The control box of a beach cleaner has to keep out rain, salt spray and fine sand, and its lid comes off for service. Please design the seal between them.

The box's rim is the bare edge of 2 mm sheet, 560 × 410 mm outside. The lid drops over it and measures 563.2 × 413.2 mm inside. Four M4 screws through the lid's sides hold it so that 2 mm is left between the rim and the lid's underside. An antenna nut under the lid reaches 252 mm from the middle along the long side, and must stay free.

The seal should stay with the lid when that is lifted. The sheet-metal rim may be out of flat by a few tenths of a millimetre. We build 60 boxes a year.

A thin rim with four light screws can't squeeze solid rubber evenly, so I use closed-cell foam, which is soft and takes up no water. At 3 mm thick it is pressed to 2 mm, a third of its height, and that covers a rim a few tenths out of flat.

It is one closed ring, laser-cut from self-adhesive sheet. Strips would be cheaper in foam, but would leave a joint to leak at each corner. No die is needed for 60 a year.

The outside is 561.6 × 411.6, which leaves 0.8 mm all round to the lid's sides. The outermost 1.2 mm lies on the lid's bend, of 2 mm inside radius, which presses the foam's edge down by 0.4 mm; the foam gives way to that. The opening is 539 × 389, so the band is 11.3 mm wide. The rim presses near its outer edge, with 8.5 mm of band left inside it for the adhesive to hold. The antenna's nut is 17.5 mm clear.

The part in CadQuery (millimetres):

```python
"""Lid gasket."""

import cadquery as cq

BOX_W = 560
BOX_L = 410
GASKET_T = 2
SEATED, FOAM_T = 0.8 * GASKET_T, 3  # rubber washers between the lid's sides and the box are squeezed by a fifth, from 2 to 1.6, and the lid's foam by a third

LID_PLAY = SEATED

opening = (
    cq.Workplane("XY")
    .rect(BOX_W - 21, BOX_L - 21)
    .extrude(-FOAM_T)
    .edges("|Z")
    .fillet(4)
)

gasket = (
    cq.Workplane("XY")
    .rect(BOX_W + LID_PLAY, BOX_L + LID_PLAY)
    .extrude(-FOAM_T)
    .edges("|Z")
    .fillet(1)
    .cut(opening)
)

result = gasket
```
